Four small thumb buttons sit in an arc round each stick of a toy drone controller. Please design them as something that can be fitted quickly by hand, without glue, on the left and the right side.

Datum: the stick's axis, with z = 0 at the tips of the switch plungers. Four tactile switches (plunger 3.5 mm, 1.6 N, 0.25 mm travel) stand at radius 23 mm, at ±14° and ±42°. Above each is a guide bore in the case, 6.75 mm at the outer face and 6.9 mm at its lower end, z = 1.3. The outer face is at z = 8.85. The case offers three 2 mm pegs at radius 34.2 mm, at 0° and ±42°, with shoulders at z = 2; their ends can be headed over.

The finger should feel 1.5 to 3 N. Each button needs at least 0.3 mm of free rise, so that no tolerance holds a switch in. Two sets per controller make 400,000 a year.

Loose buttons would be four times as many pieces to place, so all four hang from one spine in a single ABS moulding. The layout is symmetric about 0°, and one tool therefore serves both sides.

The spine is 2 mm thick, to fill the space up to the pegs' shoulders, and has three eyes with 2.2 mm holes. Each button hangs on an arm 0.9 mm thick and 1.2 mm wide. The arm curls 135° round its button, which puts about 17 mm of arm into a 6 mm gap. It adds only some 0.1 N to the switch's 1.6 N. Under the guide's end at 1.3 mm, the 0.9 mm arm leaves 0.4 mm of rise.

The buttons are 6 mm across, about 0.37 mm clear of the bore, and stand 1.65 mm proud with a domed top. They are hollow, with walls of about 1 mm, and a web inside bears on the plunger. The back is flat, so the mould parts there, with the gate on the spine.

The model, in CadQuery:

```python
"""Button cluster. Four buttons on arms, built about the middle of their stick, with the tips of the switch plungers at z = 2.5, not 0; the same piece serves both sides."""

from math import acos, cos, degrees, radians, sin, tan
import cadquery as cq

INNER_DRAFT = 0.7
BOARD_TOP = -2.5
KEY_ARC = 23
KEY_STEP = 28
KEY_D = 6
KEY_TOP = 13
KEY_DOME = 1
KEY_WALL = 1.05
TACT_H = 5
ARM_T, ARM_W, ARM_R, ARM_WRAP = 0.9, 1.2, 4.7, 135  # each arm curls round its button
SPINE_ARC, SPINE_W, PEG_ARC, PEG_D, EYE_D = 33, 2, 34.2, 2, 4.2
CLUSTER_Z = BOARD_TOP + TACT_H
KEY_ANGLES = [KEY_STEP * (k - 1.5) for k in range(4)]
PEG_ANGLES = [KEY_ANGLES[0], 0, KEY_ANGLES[-1]]


def polar(radius, angle):
    return radius * cos(radians(angle)), radius * sin(radians(angle))


def post(d, z0, z1, taper=INNER_DRAFT):
    """A drafted round post or core pin: d across at z0, growing toward z1."""
    wide = d / 2 + abs(z1 - z0) * tan(radians(taper))
    cone = cq.Solid.makeCone(d / 2, wide, abs(z1 - z0), cq.Vector(0, 0, z0), cq.Vector(0, 0, z1 - z0))
    return cq.Workplane(obj=cone)


def pad(length, width, z0, z1, taper=INNER_DRAFT):
    """A drafted block or pocket: length by width at z0, narrowing toward z1."""
    plane = cq.Plane(origin=(0, 0, z0), xDir=(1, 0, 0), normal=(0, 0, z1 - z0))
    return cq.Workplane(plane).rect(length, width).extrude(abs(z1 - z0), taper=taper)


def dome(d, z0, top, rise, edge):
    """A round, drafted button with a domed top."""
    r, draft = d / 2, 0.6
    crown = (r**2 + rise**2) / (2 * rise)  # radius of the domed top
    middle = top - crown

    # the rounded edge touches the side at angle draft and the dome at angle touch
    reach = r * cos(radians(draft)) + (crown - rise) * sin(radians(draft)) - edge
    touch = draft + degrees(acos(reach / (crown - edge)))
    cx, cy = polar(crown - edge, touch)

    def on_edge(angle):
        x, y = polar(edge, angle)
        return cx + x, middle + cy + y

    def on_dome(angle):
        x, y = polar(crown, angle)
        return x, middle + y

    return (
        cq.Workplane("XZ")
        .moveTo(0, top)
        .lineTo(0, z0)
        .lineTo(r + (top - rise - z0) * tan(radians(draft)), z0)
        .lineTo(*on_edge(draft))
        .threePointArc(on_edge((draft + touch) / 2), on_dome(touch))
        .threePointArc(on_dome((touch + 90) / 2), (0, top))
        .close()
        .revolve(360, (0, 0, 0), (0, 1, 0))
    )


def arc_slot(radius, start, end, width, height):
    """A round-ended bar that follows an arc about the origin."""
    inner, outer, middle = radius - width / 2, radius + width / 2, (start + end) / 2
    (x0, y0), (x1, y1) = polar(radius, start), polar(radius, end)
    (dx0, dy0), (dx1, dy1) = polar(width / 2, start - 90), polar(width / 2, end + 90)
    return (
        cq.Workplane("XY", origin=(0, 0, CLUSTER_Z))
        .moveTo(*polar(inner, start))
        .threePointArc(polar(inner, middle), polar(inner, end))
        .threePointArc((x1 + dx1, y1 + dy1), polar(outer, end))
        .threePointArc(polar(outer, middle), polar(outer, start))
        .threePointArc((x0 + dx0, y0 + dy0), polar(inner, start))
        .close()
        .extrude(height)
    )


base = cq.Workplane("XY", origin=(0, 0, CLUSTER_Z))
pegs = [polar(PEG_ARC, a) for a in PEG_ANGLES]
roof = KEY_TOP - KEY_DOME - 0.6

arm = arc_slot(ARM_R, 0, ARM_WRAP, ARM_W, ARM_T)
for angle, end in ((0, SPINE_ARC - KEY_ARC), (ARM_WRAP, KEY_D / 2 - KEY_WALL)):
    arm = arm.union(
        base.transformed(rotate=(0, 0, angle))
        .center((ARM_R + end) / 2, 0)
        .rect(abs(end - ARM_R), ARM_W)
        .extrude(ARM_T)
    )

key = (
    arm.union(dome(KEY_D, CLUSTER_Z, KEY_TOP, KEY_DOME, 0.6))
    .cut(post(KEY_D - 2 * KEY_WALL, roof, CLUSTER_Z, taper=0.6))
    .union(pad(KEY_D - KEY_WALL, KEY_WALL + 0.1, roof, CLUSTER_Z))  # web that bears on the plunger
)

# spine
spine = (
    arc_slot(SPINE_ARC, KEY_ANGLES[0], KEY_ANGLES[-1], SPINE_W, SPINE_W)
    .union(base.pushPoints(pegs).circle(EYE_D / 2).extrude(SPINE_W))
    .union(base.center(PEG_ARC + EYE_D / 2 - 0.5, 0).rect(1, 2).extrude(SPINE_W))  # land for the gate
    .cut(base.pushPoints(pegs).circle(PEG_D / 2 + 0.1).extrude(SPINE_W))
)

keys = (
    cq.Workplane("XY")
    .polarArray(KEY_ARC, KEY_ANGLES[0], 3 * KEY_STEP, 4)
    .eachpoint(lambda loc: key.val().moved(loc))
)
cluster = spine.union(keys)

result = cluster
```
